- Lower half of a gearbox case. It carries four shafts, holds the oil and stands on a frame.
- Datum: joint plane through the shaft axes; x from the input end, y from the middle.
- Cross bores: 100, 120 and 180 mm at x = 132, 292 and 492. Covers seat at y = ±145.
- Input bore: 120 mm, along x. It takes a bearing cartridge with an O-ring, bolted to the end face at x = 0 by six M10 screws on a 140 mm circle, three of them in this half. The lowest stands 6° aside.
- Frame: 200 mm below the joint; M20 bolts at x = 80, 360, 640 and y = ±143.
- Wheels inside: tip radius 128 at x = 292 and 160 at x = 492, all within y = ±82.
- The upper half bolts on with M12 at y = ±127. It needs the same outside shape and feet.
- Load: 9,000 Nm output torque; 58 kN tooth force at the last wheel.
- Oil stands 22 mm below the axes and must drain.
- 300 a year.

This half needs bearing bosses, feet and an oil room in one stiff piece, so I cast it in grey iron. The upper half shares its outside, so one pattern makes 600 castings a year and only the core changes.

The side walls are 12 mm thick, from y = 94 to 106, which leaves 12 mm beside the wheels. The ends and floor are at least 14 mm. Under the larger wheel the floor lies 179 mm down, 19 mm clear.

The underside is recessed at both ends between the feet. There the side wall steps out to y = 116, so the feet hang on a full 14 mm of iron. The sides and ends have draft, and machined faces carry 3 mm of stock. The joint face, the soles of the feet, the underside between them and the seat round the input bore cross the parting at y = 0. Square to it they would drag in the sand, so they have 1° of draft too, which adds up to 3 mm of iron at the parting. Machining takes it off again, except between the feet, where the underside clears the frame by 7 mm at the sides and 4.5 mm in the middle. I ask the upper half's designer for the same draft, so that one pattern still serves both. Because drafted faces would tilt a bolt head, I mill flats at the foot bolts.

The drain sits 175 mm down. A boss inside the case gives it enough thread.

CAD program (CadQuery, mm):

```python
"""Lower housing."""

import math
import cadquery as cq

LENGTH, WIDTH, HEIGHT = 705, 340, 200
WALL_Y, RIB_Y, LEDGE_Y, FACE_Y = 106, 132, 141, 145  # side wall, ribs, ledge, face under the covers
END_X, LEG, FLANGE, KNEE_Z, BAND_Z, LEG_Z = 8, 31, 24, 69, 98, 112
FOOT_Z, LEDGE_Z, DECK_Z = 162, 170, 193
FEET = [(-30, 113), (328, 425), (559, LENGTH + 30)]  # from, to; the outer ones run out at the ends
RECESS_X, RECESS_Y, RECESS_Z, NOTCH_X = 236, 102, 157, 652
PANEL, TONGUE = (248, 330), 34
HAUNCH_Y, HAUNCH_Z, HAUNCH_X = 116, 132, (228, 630)  # the wall steps out round the recess and the notch, so that the feet hang on its full thickness
WALL, ROOM_Y = 14, 94
STOCK, DRAFT = 3, 1  # machining stock, and draft from the parting at y = 0
SIDE, TOP = WIDTH / 2 + STOCK, HEIGHT + STOCK
FOOT_HOLE, FOOT_HOLES_X, FOOT_HOLES_Y, END_HOLES_Z = 22, (80, 360, 640), 143, 128  # for M20 bolts
FOOT_SEAT, FOOT_SEAT_Y = 24, 122  # room for their washers
CROSS_HOLE, CROSS_HOLE_IN, BAND_THREAD = 18, 19, 6
FIRST_X = 132
SECOND_X = FIRST_X + 160
OUTPUT_X = SECOND_X + 200
PADS = [(FIRST_X, 33, 112, 100, 10), (OUTPUT_X, 44, 168, 148, 14)]  # accessory pads: x, width, top, height and size of the thread
JOINT_BOLT, JOINT_Y = 12, 127
JOINT_BOLTS = [(36, 22), (205, 56), (376, 70), (646, 22), (680, 22)]  # x, height of the head's seat
DOWEL, DOWEL_L, DOWELS = 10, 30, [(66, -120), (606, 120)]  # tight in the lower half
JACK_SCREW, JACKS = 10, [(20, -118), (663, 127)]  # threads through the lower flange, for screws that force the halves apart
PORT = 26.441
PORT_DRILL = 24.5
PORT_FACE = 34
PORT_THREAD, PORT_BOSS_R = 17, 27  # bosses inside the end walls give each port its full thread
SIDE_PORT = (413, 113, 138)
OIL_LEVEL, DRAIN_Z = 22, 175  # below the shafts: the lowest roller of every bearing stands in oil
OUTPUT_RADIUS = 131
COVERS = [  # x, outside of the bearing, radius, screw, circle, screws, start
    (FIRST_X, 100, 77, 10, 127, 4, 45),
    (SECOND_X, 120, 93, 10, 156, 6, 30),
    (OUTPUT_X, 180, OUTPUT_RADIUS, 12, 230, 6, 30),
]
TAP_DRILL = {6: 5, 10: 8.5, 12: 10.2, 14: 12}
CARTRIDGE_R = 84
CARTRIDGE_CIRCLE = 140
CARTRIDGE_SCREW = 10
CARTRIDGE_BORE = 120
CARTRIDGE_BOSS = 33
INDEX = 6  # the lowest screw stands so many degrees aside, so that the cartridge fits only with its oil way down
LEAD_IN = 3


def block(x0, x1, y0, y1, z0, z1):
    return cq.Workplane(origin=(x0, y0, z0)).box(x1 - x0, y1 - y0, z1 - z0, centered=False)


def outline(*corners):
    """A face through (u, v) corners; a third number is that corner's radius."""
    points = [cq.Vector(c[0], c[1], 0) for c in corners]
    face = cq.Face.makeFromWires(cq.Wire.makePolygon(points, close=True))
    for u, v, *radius in corners:
        if radius:
            at = cq.Vector(u, v, 0)
            nearest = min(face.Vertices(), key=lambda vertex: (vertex.Center() - at).Length)
            face = face.fillet2D(radius[0], [nearest])
    return face


def rectangle(u0, u1, v0, v1):
    return outline((u0, v0), (u1, v0), (u1, v1), (u0, v1))


def disc(u, v, radius):
    return cq.Face.makeFromWires(cq.Wire.makeCircle(radius, cq.Vector(u, v, 0), cq.Vector(0, 0, 1)))


def extruded(workplane, face, amount):
    """An outline laid on the workplane and extruded along its normal."""
    return workplane.newObject([face.moved(workplane.plane.location)]).extrude(amount)


def edges_at(body, **place):
    return body.edges().filter(lambda edge: all(abs(edge.Center().toTuple()["xyz".index(axis)] - value) < 0.01 for axis, value in place.items()))


def circle_of(diameter, count, start):
    angles = [math.radians(start + 360 * k / count) for k in range(count)]
    return [(diameter / 2 * math.cos(a), diameter / 2 * math.sin(a)) for a in angles]


def turned(corners):
    """The solid that (radius, z) corners sweep about z."""
    workplane = cq.Workplane("XZ")
    profile = outline(*corners).moved(workplane.plane.location)
    return workplane.newObject([profile]).revolve(360, (0, 0, 0), (0, 1, 0)).val()


def drilled(places, along, drill, depth, tap=0, tap_depth=0, face=None, reamed=False):
    """What each of the holes takes away: its mouth is at its place and it runs in the direction `along`. A thread is drawn at its major diameter."""
    r, thread = drill / 2, tap / 2
    point = 0 if reamed else r * math.tan(math.radians(31))  # reamed holes are drawn flat at the end
    wall = [(thread, 0), (thread, tap_depth), (r, tap_depth)] if tap else [(r, 0)]
    if face:
        wall = [(face[0] / 2, 0), (face[0] / 2, face[1]), (wall[0][0], face[1]), *wall[1:]]
    hole = turned([(0, 0), *wall, (r, depth), (0, depth + point)])
    return [hole.moved(cq.Plane(place, normal=along).location) for place in places]


def tapped(places, along, size, depth):
    return drilled(places, along, TAP_DRILL[size], depth + 5, size, depth)


def drawn(face, start, end, draft=DRAFT):
    """An (x, z) outline drawn with draft from `start` to `end`, both measured from the parting toward the near side."""
    solid = cq.Workplane().add(face).extrude(abs(end - start), taper=draft).solids().val()
    if solid.Center().z * (end - start) < 0:
        solid = solid.mirror("XY")
    return cq.Workplane(obj=solid.moved(cq.Workplane("XZ", origin=(0, -start, 0)).plane.location))


UNDER_LEDGE = [(LEG, FLANGE), (LEG, FOOT_Z), (SECOND_X - 15, FOOT_Z), (SECOND_X + 15, LEDGE_Z), (OUTPUT_X - 15, LEDGE_Z), (OUTPUT_X + 15, FOOT_Z), (LENGTH - LEG, FOOT_Z), (LENGTH - LEG, FLANGE)]


def side_wall(start, end, ribs):
    """A layer of the side wall, sunk between the bosses, the ledge, the joint flange and these (x0, x1, z0, z1) ribs."""
    standing = [disc(x, 0, radius + 3) for x, _, radius, *_ in COVERS]
    standing += [rectangle(*rib) for rib in ribs]
    standing += [rectangle(x - 30, x + 30, 0, seat + 1) for x, seat in JOINT_BOLTS[1:3]]
    sunk = outline(
        (-30, FLANGE), (-30, KNEE_Z), (LEG, KNEE_Z),
        *UNDER_LEDGE[1:-1],
        (LENGTH - LEG, KNEE_Z), (LENGTH + 30, KNEE_Z), (LENGTH + 30, FLANGE),
    )
    sunk = sunk.cut(*standing).clean()
    layer = drawn(rectangle(END_X - 2, LENGTH - END_X + 2, -20, TOP + 20), 0, LEDGE_Y)
    layer = layer.intersect(block(0, LENGTH, -end, -start, -20, TOP + 20))
    for face in sunk.Faces():
        pocket = drawn(face.fillet2D(7, face.Vertices()), SIDE, WALL_Y, 2)
        layer = layer.cut(pocket.edges(">Y").fillet(4))
    rims = cq.selectors.BoxSelector((LEG + 5, -WIDTH, FLANGE + 5), (LENGTH - LEG - 5, WIDTH, TOP))
    return layer.edges("<Y").edges(rims).fillet(2)


def feet():
    """The three feet that stand out from a ledge, the outer ones with a leg down the end."""
    under = outline(*[(*corner, 7) for corner in UNDER_LEDGE])
    edge = [(-12, 4 - LEDGE_Y), (-12, -LEDGE_Y), (-1, -LEDGE_Y, 8), (2, -SIDE, 20)]
    pads = cq.Workplane()
    for x0, x1 in FEET:
        foot = outline(*[(x0 + u, *rest) for u, *rest in edge], *[(x1 - u, *rest) for u, *rest in edge[::-1]])
        pads = pads.union(extruded(cq.Workplane(origin=(0, 0, KNEE_Z + 10)), foot, HEIGHT))
    pads = pads.intersect(block(END_X + 2, LENGTH - END_X - 2, -SIDE, 0, 0, 2 * HEIGHT))
    return pads.cut(drawn(under, SIDE, WALL_Y, 2))


def top_hollows():
    """The recess at the input end and the notch at the output end."""
    return [block(x0, x1, -RECESS_Y, RECESS_Y, RECESS_Z, TOP + 20).edges().fillet(5) for x0, x1 in ((-30, RECESS_X), (NOTCH_X, LENGTH + 30))]


def housing_outside():
    """The outside of a half as cast, with its stock."""
    lean = math.tan(math.radians(DRAFT))
    end, sole, deck = -STOCK - SIDE * lean, TOP + SIDE * lean, DECK_Z + LEDGE_Y * lean  # at the parting, where draft leaves the most iron
    corner = [(-10, -STOCK - SIDE * lean), (-10, LEDGE_Z), (1.5, sole - 4.5, 14), (13, sole)]
    decks = [c for (_, x0), (x1, _) in zip(FEET, FEET[1:]) for c in ((x0 - 1, sole), (x0 + 1, deck, 3), (x1 - 1, deck, 3), (x1 + 1, sole))]
    elevation = outline(*corner, *decks, *[(LENGTH - x, *rest) for x, *rest in corner[::-1]])
    slope = outline((-WALL_Y - 2, KNEE_Z - 4), (-SIDE - 5, KNEE_Z - 4), (-SIDE - 5, LEG_Z + 6))
    first, last = [(x - width / 2 - 3, x + width / 2 + 3, 0, top + 4) for x, width, top, *_ in PADS]
    ribs = [(*PANEL, 0, TOP), (*first[:3], TOP), last]
    haunches = [(0, PANEL[1], HAUNCH_Z, TOP), (HAUNCH_X[0], PANEL[1], 0, TOP), (HAUNCH_X[1], LENGTH, HAUNCH_Z, TOP)]
    bosses = cq.Workplane()
    for x, _, radius, *_ in COVERS:
        bosses = bosses.union(cq.Workplane(origin=(x, 0, -1)).circle(radius + 1).extrude(1))
    for x, width, top, *_ in PADS:
        pad = outline((x - width / 2, 0), (x + width / 2, 0), (x + width / 2, top, 6), (x - width / 2, top, 6))
        bosses = bosses.union(extruded(cq.Workplane(origin=(0, 0, -1)), pad, 1))
    bosses = cq.Face.makeFromWires(bosses.faces(">Z").wires().val())

    half = side_wall(0, HAUNCH_Y, ribs + haunches)
    half = half.union(side_wall(HAUNCH_Y - 4, RIB_Y, ribs))
    half = half.union(side_wall(RIB_Y - 4, LEDGE_Y, [first, last]))
    half = (
        half.edges("%LINE")
        .filter(lambda e: abs(e.tangentAt(0.5).z) > 0.9994 and e.Center().y < 0.01 - LEDGE_Y and e.Center().z < FLANGE)
        .fillet(12)  # corners of the lugs
    )
    cove = outline((-WALL_Y, FOOT_Z - 8), (-HAUNCH_Y, FOOT_Z - 8), (-HAUNCH_Y, FOOT_Z - 2.5, 4), (-FOOT_SEAT_Y, FOOT_Z - 1.5), (-WALL_Y, FOOT_Z))
    for x0, x1 in ((LEG, PANEL[0] + 5), (HAUNCH_X[1] + 2, LENGTH - LEG)):  # between the haunches and the ledge
        half = half.union(extruded(cq.Workplane("YZ", origin=(x0, 0, 0)), cove, x1 - x0))
    half = half.union(feet())
    for x0, x1 in ((end, LEG - 8), (LENGTH - LEG + 8, LENGTH - end)):  # bands across the ends
        half = half.union(drawn(rectangle(x0, x1, BAND_Z - 2, TOP + 20), 0, SIDE))
    for x in (-15, LENGTH - LEG - 5):  # the legs slope in to the waist
        half = half.cut(extruded(cq.Workplane("YZ", origin=(x, 0, 0)), slope, LEG + 20))
    half = half.union(drawn(bosses, LEDGE_Y - 1, FACE_Y + STOCK, 2))
    half = half.union(drawn(disc(SIDE_PORT[0], SIDE_PORT[2], 23), WALL_Y - 1, SIDE_PORT[1] + 2, 5))
    seat = (  # seat of the cartridge, tied to the band
        cq.Workplane("YZ", origin=(end, 0, 0))
        .circle(CARTRIDGE_R)
        .extrude(END_X + 2 - end)
        .union(block(end, END_X + 2, -TONGUE / 2, 0, 0, BAND_Z + 5))
        .intersect(drawn(rectangle(-STOCK - CARTRIDGE_R * lean, LENGTH, -WIDTH, WIDTH), 0, SIDE))
    )
    half = half.union(seat)
    half = half.intersect(drawn(elevation, 0, WIDTH))  # joint face, soles and underside have draft too
    half = edges_at(half, y=-LEDGE_Y, z=DECK_Z).fillet(3)
    roots = []  # of the bands and the seat
    for x in (END_X, LENGTH - END_X):
        near = cq.selectors.BoxSelector((x - 1.5, -SIDE, CARTRIDGE_R / 2), (x + 1.5, -1, BAND_Z))
        roots += [edge for edge in half.edges(near).vals() if edge.Length() > 100]
    half = half.newObject(roots).fillet(3)
    for hollow in top_hollows():
        half = half.cut(hollow)
    half = edges_at(half, x=RECESS_X).edges(">Z").fillet(3)  # where the recess meets the underside
    return half.mirror("XZ", union=True)


def housing_room():
    """The gear room and the cored bores"""
    x0, x1, low, high = END_X + WALL, LENGTH - END_X - WALL, RECESS_Z - WALL, DECK_Z - WALL
    section = outline((x0, -30), (x0, low, 12), (RECESS_X + WALL, low, 18), (RECESS_X + WALL, high, 10),
                      (NOTCH_X - WALL, high, 8), (NOTCH_X - WALL, low, 18), (x1, low, 12), (x1, -30))
    room = extruded(cq.Workplane("XZ", origin=(0, ROOM_Y, 0)), section, 2 * ROOM_Y)
    room = room.faces("|Y").edges("not <Z").fillet(5)
    room = room.cut(cq.Workplane("YZ").circle(CARTRIDGE_R).extrude(CARTRIDGE_BOSS))
    room = edges_at(room, x=x0).edges("%CIRCLE").fillet(3)
    for at, way, sunk in ports():
        tip = sunk + PORT_THREAD
        boss = turned([(0, 0), (PORT_BOSS_R, 0), (PORT_BOSS_R, tip - 7), (PORT_BOSS_R - 7, tip, 3), (0, tip)])
        room = room.cut(boss.moved(cq.Plane(at, normal=way).location))
    reach = CARTRIDGE_BOSS + 5
    room = room.union(cq.Workplane("YZ", origin=(-reach, 0, 0)).circle(CARTRIDGE_BORE / 2 - STOCK).extrude(2 * reach))
    mouth = CARTRIDGE_BORE / 2 + LEAD_IN  # lead-in for the O-ring
    room = room.union(cq.Solid.makeCone(mouth, mouth - WALL * math.tan(math.radians(30)), WALL, cq.Vector(-STOCK, 0, 0), cq.Vector(1, 0, 0)))
    for x, outside, *_ in COVERS:
        room = room.union(cq.Workplane("XZ", origin=(x, SIDE, 0)).circle(outside / 2 - STOCK).extrude(2 * SIDE))
    return room


def cartridge_screws():
    """Their (y, z) about the input axis."""
    places = circle_of(CARTRIDGE_CIRCLE, 6, 30)
    places[4] = circle_of(CARTRIDGE_CIRCLE, 6, 30 - INDEX)[4]
    return places


def ports():
    """Oil ports: mouth, way in, and depth of the spot face."""
    x, y, z = SIDE_PORT
    sides = [((x, way * (y + 4), z), (0, -way, 0), 4) for way in (-1, 1)]
    return sides + [((NOTCH_X + 4, 0, DRAIN_Z), (-1, 0, 0), 6.5), ((LENGTH, 0, OIL_LEVEL), (-1, 0, 0), END_X + 2)]


def housing_holes():
    """Every drilled hole of the half. The lower half is drawn feet up, like the upper one, and turned over about x."""
    ways = (-1, 1)
    holes = drilled([(x, way * FOOT_HOLES_Y, HEIGHT) for x in FOOT_HOLES_X for way in ways], (0, 0, -1), FOOT_HOLE, HEIGHT - FOOT_Z + 3)
    for x, into in ((0, 1), (LENGTH, -1)):
        holes += drilled([(x, way * FOOT_HOLES_Y, END_HOLES_Z) for way in ways], (into, 0, 0), FOOT_HOLE, LEG + 3)
    holes += tapped([(0, 0, END_HOLES_Z)], (1, 0, 0), BAND_THREAD, 10)
    holes += tapped([(0, -y, -z) for y, z in cartridge_screws() if z < 0], (1, 0, 0), CARTRIDGE_SCREW, 20)
    for way in ways:
        holes += drilled([(x, way * WIDTH / 2, HEIGHT - CROSS_HOLE_IN) for x in (CROSS_HOLE_IN, LENGTH - CROSS_HOLE_IN)], (0, -way, 0), CROSS_HOLE, WIDTH / 2 - RECESS_Y + 2)
        for x, _, _, screw, circle, screws, start in COVERS:
            holes += tapped([(x + u, way * FACE_Y, z) for u, z in circle_of(circle, screws, start) if z > 0], (0, -way, 0), screw, 21)
        for x, _, _, z, size in PADS:
            holes += tapped([(x, way * FACE_Y, z)], (0, -way, 0), size, 2 * size - 4)
    holes += tapped([(x, way * JOINT_Y, 0) for x, _ in JOINT_BOLTS for way in ways], (0, 0, 1), JOINT_BOLT, FLANGE + 5)
    holes += drilled([(x, -y, 0) for x, y in DOWELS], (0, 0, 1), DOWEL, DOWEL_L / 2 + 0.3, reamed=True)
    holes += tapped([(x, -y, 0) for x, y in JACKS], (0, 0, 1), JACK_SCREW, FLANGE + 5)
    for at, way, sunk in ports():
        holes += drilled([at], way, PORT_DRILL, sunk + 30, PORT, sunk + 27, (PORT_FACE, sunk))
    return holes


def bolt_seats():
    """Flats under heads and nuts, milled from the side because the cast faces have draft: x0, x1, z0, z1"""
    seats = [(x - FOOT_SEAT, x + FOOT_SEAT, z - 10, z + 1.5) for x, z in zip(FOOT_HOLES_X, (FOOT_Z, LEDGE_Z, FOOT_Z))]
    return seats + [(x, x + 11.5, END_HOLES_Z - FOOT_SEAT, END_HOLES_Z + FOOT_SEAT) for x in (LEG - 1.5, LENGTH - LEG - 10)]


def face_zones():
    """Where the cover faces are milled: x0, x1, top."""
    return [(LEG + 15, LENGTH - LEG - 15, OUTPUT_RADIUS + 8), (OUTPUT_X - 40, OUTPUT_X + 40, LEDGE_Z + 5)]


half = housing_outside().cut(housing_room())
half = half.intersect(block(0, LENGTH, -WIDTH / 2, WIDTH / 2, 0, HEIGHT))  # joint face, feet and ends
for x0, x1, top in face_zones():
    half = half.cut(block(x0, x1, -SIDE, -FACE_Y, 0, top))
    half = half.cut(block(x0, x1, FACE_Y, SIDE, 0, top))
for x, outside, *_ in COVERS:
    half = half.cut(cq.Workplane("XZ", origin=(x, SIDE, 0)).circle(outside / 2).extrude(2 * SIDE))
half = half.cut(cq.Workplane("YZ").circle(CARTRIDGE_BORE / 2).extrude(CARTRIDGE_BOSS + 2))
for x0, x1, z0, z1 in bolt_seats():
    flat = block(x0, x1, -SIDE, -FOOT_SEAT_Y, z0, z1).edges("|Y").fillet(4)
    half = half.cut(flat).cut(flat.mirror("XZ"))
half = half.cut(cq.Workplane().add(housing_holes()))

result = half
```
